A toy robot's moulded head needs an armour guard on its left cheek. Heights are from the head's lower edge, widths from its middle, depths forward from its side seam, all in mm.

- It stays for good on the skull, close beside the face mask.
- Skull, nearly elliptical, half width × depth: 19 × 17 at height 0, 23 × 21 at 5, 24 × 23.5 at 20.
- Mask: 8 × 24 at height 0.6, 16 × 27.5 at 6, 17.5 × 26.5 at 20.6. Its front corners are bevelled 4 × 4, 10 × 7 and 11 × 7.5.
- An ear plate begins at height 19, and a moulded pipe on the mask ends 14.2 from the middle.
- It should read as a separate, bolted-on plate, and have no knife edges.
- 100,000 a year.

The guard has to fit a surface that curves both ways, so its back is cut to the skull with a 0.06 mm gap for glue. The program cuts it to the mask as well, but that takes nothing more away: the inner wall stands about 1 mm beside the mask, and all the glue is on the skull. It is an ABS moulding, hollow behind a nominal 1.8 mm wall.

It fills the 19 mm of height under the ear plate. It begins 16.8 mm from the middle, clear of the pipe, and its rounded peak reaches about 26 mm forward, just behind the mask's front. Where the inner wall would thin to a knife edge on the skull, an extra cut blunts it.

The bolted-on look comes from a recess 0.6 mm deep with a 2.6 mm stud in it, and from a side panel that stands about 0.7 mm proud at its middle and 1 mm at its ends. All of this draws straight forward, so the mould needs no slides.

CAD program (build123d, mm):

```python
"""Left cheek guard. x runs from the head's middle to its left, y is the height, with the head's lower edge at 283, and z runs forward from the side seam, the parting."""

import math
from functools import cache
from build123d import *

def oblong(x0, x1, y0, y1, r=0):
    return [(x0, y0, r), (x1, y0, r), (x1, y1, r), (x0, y1, r)]


WALL = 1.8
DRAFT = 2  # degrees on outer walls
GLUE_GAP = 0.06
SKULL = [(283, 19, (17, 20)), (288, 23, (21, 25)), (303, 24, (23.5, 29)), (316, 24.3, (24, 30.5)), (327, 20.5, (20.5, 26)), (335, 12.5, (12, 16)), (337.3, 5, (5, 6.5))]
MASK = [(283.6, 8, 24, 4, 4), (289, 16, 27.5, 10, 7), (303.6, 17.5, 26.5, 11, 7.5)]
CHEEK = [(283, 18, 25.5, 10, 2, 3), (286, 16.5, 28, 20, 2, 2, 4, 8), (293, 16, 28.4, 28, 2, 2, 5, 11), (299, 16.5, 28, 20, 2, 2, 4, 8), (302, 18, 25.5, 10, 2, 3)]


def tan(degrees):
    return math.tan(math.radians(degrees))


def spans(lengths, rounds, closed):
    """Straights and rounded corners of a chain of points, each as the (leg, share of it) of its two or three poles."""
    shares = []
    for k, length in enumerate(lengths):
        a, b = rounds[k] / length, rounds[(k + 1) % len(rounds)] / length
        shares.append((a / (a + b), a / (a + b)) if a + b > 0.85 else (a, 1 - b))
    out = []
    for k, (a, b) in enumerate(shares):
        if rounds[k] and (closed or k):
            out.append([((k - 1) % len(shares), shares[k - 1][1]), (k, 0), (k, a)])
        if b > a:
            out.append([(k, a), (k, b)])
    return out


def skin(net, along, across, closed):
    """A solid lofted through the sections of net, with the corners rounded that along and across name. Sections that aren't closed stand on a flat floor."""
    def spot(row, column):
        (i, s), (j, t) = row, column
        k = (j + 1) % len(net[0])
        return (net[i][j] * (1 - t) + net[i][k] * t) * (1 - s) + (net[i + 1][j] * (1 - t) + net[i + 1][k] * t) * s

    def curve(poles):
        return Edge.make_line(*poles) if len(poles) == 2 else Edge.make_bezier(*poles)

    def patch(poles):
        if len(poles) == len(poles[0]) == 2:
            (a, b), (d, c) = poles
            if abs((b - a).cross(d - a).normalized().dot(c - a)) < 1e-9:
                return Face(Wire.make_polygon([a, b, c, d]))
        return Face.make_bezier_surface(poles)

    faces = [patch([[spot(r, c) for c in columns] for r in rows]) for rows in along for columns in across]
    ends = [[curve([spot(r, c) for c in columns]) for columns in across] for r in (along[0][0], along[-1][-1])]
    if not closed:
        sills = [Edge.make_line(net[k][0], net[k][-1]) for k in (0, -1)]
        rims = [curve([spot(r, c) for r in rows]) for c in (across[0][0], across[-1][-1]) for rows in along]
        ends = [ends[0] + sills[:1], ends[1] + sills[1:], rims + sills]
    return Solid(Shell(faces + [Face(Wire(edges)) for edges in ends]))


def inset(outline, by):
    """The outline with each side moved inward."""
    points = [Vector(p[0], p[1]) for p in outline]
    turn = math.copysign(1, sum(a.cross(b).Z for a, b in zip(points, points[1:] + points[:1])))
    normals = [Vector(0, 0, turn).cross(b - a).normalized() for a, b in zip(points, points[1:] + points[:1])]
    moved = [p + (normals[k - 1] + normals[k]) * (by / (1 + normals[k - 1].dot(normals[k]))) for k, p in enumerate(points)]
    return [(m.X, m.Y, *p[2:]) for m, p in zip(moved, outline)]


def stack(outline, levels, along, offset=0):
    """An outline of (x, y, corner's round) lofted through levels of (z, inset)."""
    net = [[Vector(p[0], p[1], z) for p in inset(outline, by)] for z, by in levels]
    base = inset(outline, offset)
    sides = [math.dist(a[:2], b[:2]) for a, b in zip(base, base[1:] + base[:1])]
    return skin(net, along, spans(sides, [p[2] if len(p) > 2 else 0 for p in outline], True), True)


def pad(outline, z0, z1, draft=DRAFT, true_at=None):
    """An outline extruded from z0 to z1, narrowing that way; it has its true size at z0 or at true_at."""
    start = 0 if true_at is None else -abs(true_at - z0) * tan(draft)
    return stack(outline, [(z0, start), (z1, start + abs(z1 - z0) * tan(draft))], [[(0, 0), (0, 1)]])


def hull(rows, grow=0, soft=99, round_=99, end=0):
    """A half body along y through rows (y, x0, x1, top, bevel's width, its height[, the same for the x1 side]).
    soft rounds it from row to row, round_ across, and end the edge of its last face. grow offsets it; a room reaches 1 under the parting."""
    middle, half = (rows[0][0] + rows[-1][0]) / 2, (rows[-1][0] - rows[0][0]) / 2
    net = []
    for y, x0, x1, top, *bevels in rows:
        (w0, h0), (w1, h1) = ([v * max(1, -1.15 * grow / math.hypot(*bevel)) for v in bevel] for bevel in (bevels[:2], bevels[-2:]))
        lean = min(tan(DRAFT + 0.5), (x1 - x0 - w0 - w1) / top / 3)
        section = [(x0, 0), (x0 + lean * (top - h0), top - h0), (x0 + lean * top + w0, top), (x1 - lean * top - w1, top), (x1 - lean * (top - h1), top - h1), (x1, 0)]
        net.append([Vector(x, y - (y - middle) / half * z * min(tan(DRAFT), half / top / 2 if half < 1 else 1), z) for x, z in section])
    if grow:
        net = offset_net(net, grow)
    rounds = [0, *(soft if isinstance(soft, tuple) else [soft] * (len(rows) - 2)), 0]
    legs = [math.hypot(b[0] - a[0], max(abs(b[1] - a[1]), abs(b[2] - a[2]))) for a, b in zip(rows, rows[1:])]
    sides = [sum((s[j + 1] - s[j]).length for s in net) / len(net) for j in range(5)]
    if end:
        sill, wide, high = (net[-1][0] + net[-1][-1]) / 2, net[-1][-1].X - net[-1][0].X, max(p.Z for p in net[-1]) - net[-1][0].Z
        net.append([sill + Vector(p.X * (1 - 2 * end / wide), p.Y * (1 - end / high), p.Z * (1 - end / high)) for p in (p - sill for p in net[-1])])
        legs, rounds = [*legs, end], [*rounds[:-1], end, 0]
    corners = [r and max(r + grow * 0.4, 0.3) for r in (round_ if isinstance(round_, tuple) else [round_] * 4)]
    return skin(net, spans(legs, rounds, False), spans(sides, [0, *corners, 0], False), False)


def offset_net(net, grow):
    """The net moved off its own faces by grow, with ends and floor kept flat."""
    out, last = [], len(net) - 1
    for i, section in enumerate(net):
        out.append([])
        for j, p in enumerate(section):
            ups = [(net[i + s][j] - p) * s for s in (-1, 1) if 0 <= i + s <= last]
            overs = [(section[j + s] - p) * s for s in (-1, 1) if 0 <= j + s < len(section)]
            faces = [(a.cross(b).normalized(), grow, 1) for a in overs for b in ups]
            if i in (0, last):
                faces.append(((section[-1] - section[0]).cross(section[2] - section[0]).normalized() * (-1 if i else 1), grow, 1e4))
            if j in (0, len(section) - 1):
                faces.append((Vector(0, 0, -1), 1 if grow < 0 else 0, 1e4))
            a, b, c = (sum((n * (n.dot(e) * w) for n, _, w in faces), e * 0.03) for e in (Vector(1, 0, 0), Vector(0, 1, 0), Vector(0, 0, 1)))
            r = sum((n * (g * w) for n, g, w in faces), Vector())
            move = Vector(r.dot(b.cross(c)), r.dot(c.cross(a)), r.dot(a.cross(b))) / a.dot(b.cross(c))
            if j in (0, len(section) - 1):
                move = Vector(move.X, move.Y, -(grow < 0))
            if i in (0, last):
                n = faces[len(ups) * len(overs)][0]
                move += Vector(0, (grow - n.dot(move)) / n.Y, 0)
            out[-1].append(p + move)
    return out


def centred(rows, side=0):
    """Rows (y, half width, top, bevel's width, its height) of a symmetric body; top and bevels may be given for (front, back). Without bevels the section is an ellipse."""
    rows = [[v[side] if isinstance(v, tuple) else v for v in row] for row in rows]
    return [(y, -w, w, top, *(bevel or (0.55 * w, 0.58 * top))) for y, w, top, *bevel in rows]


def turned(profile, at=(0, 0)):
    """A profile of (radius, z) revolved about the upright through at."""
    return Solid.revolve(Face(Wire.make_polygon([(r, 0, z) for r, z in profile])), 360, Axis.Z).rotate(Axis.Z, 17).translate((at[0], at[1], 0))


def height(form, x, y):
    """How high the form stands at that place."""
    return max((p.Z for p, _ in form.find_intersection_points(Axis((x, y, -2), (0, 0, 1)))), default=0)


def stencil(form, outline, way=1):
    """A drafted prism of the outline that reaches through the form's surface; way -1 narrows it downward."""
    heights = [height(form, p[0], p[1]) for p in [*outline, [sum(p[k] for p in outline) / len(outline) for k in (0, 1)]]]
    low, high = max(min(heights) - 2.4, -0.7 * (way < 0)), max(heights) + 3.3
    return pad(outline, *(low, high)[::way], 1.2, sum(heights) / len(heights))


def sunk(form, depth, *outlines):
    """Recesses that follow the surface of form(grow)."""
    plain, floor = form(0), form(-depth)
    return [s for outline in outlines for s in (stencil(plain, outline, -1) - floor).solids()]


def stud(form, at, d, rise):
    """A round, flat-topped knob on the form."""
    z = height(form, *at) + rise
    low = max(z - rise - 0.6 * d, 0.2)
    return turned([(0, low), (d / 2 + (z - low) * tan(DRAFT), low), (d / 2, z - 0.4), (d / 2 - 0.4, z), (0, z)], at)


@cache
def skull(grow=0, side=0):
    return hull(centred(SKULL, side), grow)


@cache
def mask(grow=0):
    return hull(centred(MASK), grow, 3, 6)


def cheek(grow=0):
    return hull(CHEEK, grow, 5, 2.5)


def cheek_host(gap=GLUE_GAP):
    return [skull(gap), mask(gap)]


def cheek_relief():
    """Blunts the inner wall, where it would run out to a knife edge on the skull."""
    return hull([(286.6, 16, 20, 9.6, 0.2, 0.2), (291, 16, 20, 13.2, 0.2, 0.2), (296, 16, 20, 14.4, 0.2, 0.2), (298.6, 16, 20, 14.4, 0.2, 0.2)], 0, 0, 0)


with BuildPart() as guard:
    add(cheek())
    add(sunk(cheek, 0.6, oblong(18.8, 24, 288.8, 297.2, 9)), mode=Mode.SUBTRACT)
    add(stud(cheek(), (21.4, 293), 2.6, 0.2))
    add(pad(oblong(22, 29, 288.4, 297.6), 0, 14.6, 2.5))  # side panel
    add([cheek(-WALL), *cheek_host(), cheek_relief()], mode=Mode.SUBTRACT)

result = guard.part
```
